- Former for the coil of a 24 V brake magnet, 10,000 a year.
- Winding: 800 turns of 0.3 mm enamelled wire, machine-wound, then glued in place.
- It drops into a ring groove in zinc-plated steel: 42 mm inside, 60 mm outside, 17.5 mm deep from the pole face. It must stay below that face, because a steel plate closes on it.
- The coil's leads leave through a hole in the groove's outer wall, 14 mm below the pole face.
- The coil gives off about 18 W and sits next to a hot motor. It must keep the wire off the steel all round.

Every tenth of wall takes room from copper, so the bobbin is thin: flanges of 1 mm and a tube of about the same. PBT-GF30 fills such walls and stays stiff when hot.

It is 42.2 mm inside and 59.6 mm over the flanges, so it drops into the groove freely. At 16.5 mm long it ends 1 mm below the pole face. The winding room is about 14.2 x 7.1 mm, or 101 mm². The wire's copper is 800 x 0.071 = 57 mm², a fill that a machine can wind without laying each turn exactly.

The corners between tube and flanges have R0.6 inside, and R1.6 at the mouths of the bore, so the wall stays even round the bend and the flange doesn't crack under the wire's pressure. Two slides form the winding room. Both flanges have a flat 29.3 mm from the axis; the gate sits on one, and its stub has 0.7 mm before it would touch the steel.

The coil's ends need care on the way in. The lower flange has to pass the lead hole, and its rim leaves only 0.2 mm, less than the wire. So the bobbin goes in with its flats toward the hole and the gate's flange uppermost: the wire's ends are threaded through the hole first, and slip past the lower flat, where there is 0.7 mm. Then a silicone sleeve is slid over them into the hole, to keep them off its steel edges. Thicker leads don't pass the flat; they are soldered on last, outside the steel.

The part in CadQuery (millimetres):

```python
"""Brake bobbin. z = 0 is the upper flange's face, 1 mm below the pole face; z runs down into the groove."""

import cadquery as cq

GROOVE_D = (42, 60)
BOBBIN_WALL, BOBBIN_L, BOBBIN_BLEND = 1, 16.5, 0.6
BOBBIN_TUBE_R, BRAKE_COIL_R = GROOVE_D[0] / 2 + BOBBIN_WALL + 0.2, GROOVE_D[1] / 2 - 0.7
GATE_FLAT_X = BRAKE_COIL_R  # a flat on the bobbin's flanges keeps the gate's vestige off the brake body

bore, rim, mouth = GROOVE_D[0] / 2 + 0.1, GROOVE_D[1] / 2 - 0.2, BOBBIN_BLEND + BOBBIN_WALL
bobbin = (
    cq.Workplane("XZ")
    .polyline([
        (bore + 0.15, 0),
        (rim, 0),
        (rim, BOBBIN_WALL),
        (BOBBIN_TUBE_R, BOBBIN_WALL + 0.15),
        (BOBBIN_TUBE_R, BOBBIN_L - BOBBIN_WALL - 0.15),
        (rim, BOBBIN_L - BOBBIN_WALL),
        (rim, BOBBIN_L),
        (bore, BOBBIN_L),
    ])
    .close()
    .revolve(360, (0, 0, 0), (0, 1, 0))
)
bobbin = bobbin.edges("%CIRCLE").filter(lambda e: abs(e.radius() - BOBBIN_TUBE_R) < 0.01).fillet(BOBBIN_BLEND)
bobbin = bobbin.edges("%CIRCLE").filter(lambda e: e.radius() < bore + 0.2).fillet(mouth)

gate_flat = (
    cq.Workplane("XY", origin=(GATE_FLAT_X, 0, -1))
    .box(5, 2 * rim, BOBBIN_L + 2, centered=(False, True, False))
)

result = bobbin.cut(gate_flat)
```
